The return spring of a drum pedal hangs from a grooved roller on a swinging crank. This part links the two. Datum: the roller's axis, in the plane of its groove.

1. Roller: groove floor 9.5 mm across, rim 15.5 mm. The groove is 1.6 mm wide at the floor and 3.8 mm at the rim. The roller is assembled round this part, so it need not pass over the rim.
2. Spring: its end hook is 1.6 mm wire. Under load the hook's wire sits 18.8 mm below the datum, and the pull must pass through the roller's axis.
3. Pull: up to 100 N, rising and falling with each stroke.
4. It must not jump off the roller, nor let go of the spring, if the spring goes slack for a moment.
5. Damp storage, no sharp rattle.
6. One per pedal: 30,000 a year.

Bent wire does the whole job in one piece. I choose 2.2 mm spring steel, nickel plated, which fits the groove with side clearance.

A bow of 5.9 mm centre-line radius lies over the roller. One side runs down at a slant of about 9 degrees into an eye centred 17.5 mm below the axis, so the pull stays in line with the roller. The loaded side is offset by 5.8 mm: 100 × 5.8 / 1.05 = 552 MPa in bending. Mild steel would open up under that.

The eye has a 3.2 mm centre-line radius and turns through 280 degrees. The gap left is about 1.4 mm, less than the spring's 1.6 mm wire.

The other side is a free leg, 16 mm long and straight. It ends beside the eye with only about 0.7 mm between them, which closes the mouth, so a slack hanger cannot lift off the roller.

CAD program (OpenSCAD, mm):

```openscad
// Hanger.

$fn = 96;

HANGER_WIRE = 2.2;
HANGER_R = 5.9;
EYE_R = 3.2;
EYE_DROP = 17.5;
HANGER_LEG = 16;
HANGER_SLANT = asin((HANGER_R - EYE_R) / EYE_DROP);
EYE_ANGLE = 280;

turn = 180 + HANGER_SLANT;
eps = 0.01;

// Wire bent round (0, y), from the start angle on through the given angle.
module bend(y, r, start, angle) {
    translate([0, y, 0])
        rotate([0, 0, start])
            rotate_extrude(angle = angle)
                translate([r, 0])
                    circle(d = HANGER_WIRE);
}

// Straight wire along +y, from y = from to y = to.
module straight(from, to) {
    translate([HANGER_R, from, 0])
        rotate([-90, 0, 0])
            cylinder(h = to - from, d = HANGER_WIRE);
}

module hanger() {
    union() {
        straight(-HANGER_LEG, eps);
        bend(0, HANGER_R, 0, turn);
        // The slanted side is tangent to both bends.
        rotate([0, 0, turn])
            straight(-eps, EYE_DROP * cos(HANGER_SLANT) + eps);
        bend(-EYE_DROP, EYE_R, turn, EYE_ANGLE);
    }
}

hanger();
```
